A 240 kg traction battery is rolled sideways into a pallet truck by hand. Two of these parts, one on each bulkhead, steer its foot and hold it fore and aft.

- Bay between bulkheads: 325 mm. Battery: 300 mm across that gap, 624 mm along its travel.
- Leave 2 to 3 mm of play on each side of the battery.
- The bay's floor is the datum; the battery's underside runs 5 mm above it.
- Closing panels reach in to 314 mm from the truck's centreline at both ends.
- The battery may arrive several millimetres off line, from either end.
- Braking at 2 m/s² pushes it fore or aft, against one of the guides, with 480 N.
- Needed: 300 a year.

The gap to fill is (325 − 300) / 2 = 12.5 mm a side. Flat bar 10 mm thick leaves 2.5 mm of play, so stock material does the job with two saw cuts and no machining. S235 is enough for 480 N spread along a bar that is welded to the bulkhead.

Both ends are cut at a slant, so that the bar is 577 mm long at the bulkhead and 543 mm at the battery. Each ramp is 17 mm long over the 10 mm thickness and leads in a battery that arrives off line. The long side ends 25 mm short of the closing panels.

The bar is 30 mm high. Standing on the floor, it overlaps the lowest 25 mm of the battery.

CAD program (FreeCAD, mm):

```python
"""Battery guide. A ramp at each end leads the battery in

z = 0 is at half the bar's height, 15 above the bay's floor. The long side, on +x, lies against the bulkhead.
"""

import math
import FreeCAD as App
import Part
from FreeCAD import Vector

RAMP_ANGLE = 60

GUIDE = (10, 560, 30)

t, length, height = GUIDE
ramp = t / 2 * math.tan(math.radians(RAMP_ANGLE))

outline = Part.makePolygon([
    Vector(-t / 2, -(length / 2 - ramp), -height / 2),
    Vector(t / 2, -(length / 2 + ramp), -height / 2),
    Vector(t / 2, length / 2 + ramp, -height / 2),
    Vector(-t / 2, length / 2 - ramp, -height / 2),
    Vector(-t / 2, -(length / 2 - ramp), -height / 2),
])
part = Part.Face(outline).extrude(Vector(0, 0, height))

result = part
Part.show(result)
```
